The door of a wall cabinet turns on two concealed hinges. This part is the fixed half of each, on the back of the front plate.
- Datum: the hinge pin's axis, 6 mm behind that plate; x away from the door opening.
- The pin is a 6 mm rivet, 70 mm long between its heads. It must sit tight in this part.
- The door's strap turns on the middle of the pin. It is 42 mm wide, and its knuckle has an outer radius of 5.6 mm.
- A frame behind the plate leaves a notch 74 mm long round the pin, from x = -8 to 3.2. Beyond it the plate's back is free up to the box's lip at x = 58.
- A 50 N push on the fully open door's edge, 338 mm from the pin, levers the strap on the opening's edge. Each pin is then pulled away from the plate with 50 x 338 / 14.3 / 2 = 590 N.
- Dry rooms; 8,000 a year.

The pin's axis is only 6 mm behind the plate. A leaf 3 mm thick, curled round a pin of 3 mm radius, fills that depth exactly and lies flat for welding. At 8,000 a year I make it from S235 strip, notched and curled in a progressive die.

The leaf is 70 mm wide, to suit the rivet. A notch of 42.6 mm leaves 0.3 mm on each side of the strap, and two knuckles of 13.7 mm. They leave the die slightly open, so that the rivet goes in past the strap, and are then closed on it to its own radius. So the pin stays still and the strap turns on it.

The 590 N bends the knuckles away from the plate. At the root of the notch, 8 mm from the pin, that makes 590 x 8 = 4,720 N mm. Both knuckles together resist with 27.4 x 3² / 6 = 41 mm³, which gives 115 MPa, under the steel's 235.

The flange runs 50 mm out from the pin. Its far end bears on the plate when the pin is pulled away, and it stops 8 mm short of the box's lip.

The part in build123d (millimetres):

```python
"""Hinge leaf. The fixed half, whose two knuckles are curled tight on the pin."""

from math import cos, radians, sin
from build123d import *

HINGE_W = 42
PIN_D = 6
PIN_L = 70
LEAF_T, LEAF_L, CURL = 3, 50, 295
PIN_DOWN = LEAF_T + PIN_D / 2
KNUCKLE_ROOM, KNUCKLE_PLAY = PIN_DOWN + 2, 0.3


def way(angle):
    return Vector(cos(radians(angle)), sin(radians(angle)))


def strip_section(plane, start, heading, steps, t):
    """Section of a bent strip, whose metal lies left of the path. Steps: (flat, bend to the left, inner radius)."""
    here = Vector(start)
    with BuildSketch(plane) as section:
        with BuildLine():
            Line(here, here + way(heading + 90) * t)
            for flat, bend, radius in steps:
                left, ahead = way(heading + 90), here + way(heading) * flat
                Line(here, ahead)
                Line(here + left * t, ahead + left * t)
                here = ahead
                if bend:
                    reach = radius + t if bend > 0 else -radius
                    centre = here + left * reach
                    for r in (reach, reach - t):
                        ThreePointArc(*[centre - way(heading + 90 + bend * k) * r for k in (0, 0.5, 1)])
                    heading += bend
                    here = centre - way(heading + 90) * reach
            Line(here, here + way(heading + 90) * t)
        make_face()
    return section.sketch


with BuildPart() as leaf:
    extrude(strip_section(Plane.XZ, (LEAF_L, PIN_DOWN), 180, [(LEAF_L, CURL, PIN_D / 2)], LEAF_T), PIN_L / 2, both=True)
    Box(2 * KNUCKLE_ROOM, HINGE_W + 2 * KNUCKLE_PLAY, 2 * KNUCKLE_ROOM, mode=Mode.SUBTRACT)

result = leaf.part
```
